- Sole plate under the gearmotor of a travelling ring head, 60 a year.
- It starts at the frame's back face, 100 mm from the head's middle plane, and at the frame's outer side. It lies on the carriage, under a corner plate that ends 15 mm above it.
- Carriage bolts are M16, at 160 and 270 from the middle plane. Along the frame's width they may stand anywhere. The heads are lined up at these bolts.
- The gearmotor's flange, over the inner bolts, is 260 across. Its axis is 176 in from the outer side and 176 above the carriage, and moves 17 down and 17 outward as the chain wears.
- A 15 mm gusset stands on each end of the sole.
- Dragged bars tip the head toward this side with 8.8 kN × 0.95 m = 8.4 kN m. The 30.6 kN of cage and head, taken in the middle plane, should hold it without the bolts. When tipping starts, half of it rests on this sole's outer edge.

The foot has to hold the head against tipping and keep its bolts within reach under a motor. It is a laser-cut plate of S235, 200 × 460 and 15 thick, which fills the height below the corner plate.

Its 200 mm bring the edge to 300 from the middle plane. The weight then resists with 30.6 × 0.3 = 9.2 kN m against 8.4. An edge at 270, level with the outer bolts, would give only 8.3.

The 460 mm come from the motor. Below its flange 176 − 130 − 15 = 31 mm is free, and 14 once the chain has worn, so the inner M16 bolts couldn't be put in there. The two rows of holes therefore stand 47.5 mm from either end, 129 and 236 mm to the sides of the motor's axis. A 30 mm washer there still clears the gusset by 17 mm.

The four holes are 20 mm, so the head can be shifted 2 mm any way while it is lined up.

The model, in FreeCAD:

```python
"""Drive foot.

The origin is at the frame's back face and outer side, at half the plate's thickness.
X points away from the head's middle plane, which lies at X = -100; Y points inward along the frame's width, Z up.
"""

import FreeCAD as App
import Part
from FreeCAD import Vector

FOOT_L = 200
FOOT_T = 15
WIDE_FOOT = 205
DRIVE_FOOT = 460  # its bolts stand on both sides of the travelling head's gearmotor
FOOT_HOLE_D, FOOT_HOLE_PITCH, FOOT_HOLE_ROOT = 20, 110, 60
FOOT_HOLE_SIDE = (WIDE_FOOT - FOOT_HOLE_PITCH) / 2
width = DRIVE_FOOT

plate = Part.makeBox(FOOT_L, width, FOOT_T, Vector(0, 0, -FOOT_T / 2))
holes = [
    Part.makeCylinder(FOOT_HOLE_D / 2, FOOT_T + 2, Vector(x, y, -FOOT_T / 2 - 1))
    for x in (FOOT_HOLE_ROOT, FOOT_HOLE_ROOT + FOOT_HOLE_PITCH)
    for y in (FOOT_HOLE_SIDE, width - FOOT_HOLE_SIDE)
]
plate = plate.cut(holes)

result = plate
Part.show(result)
```
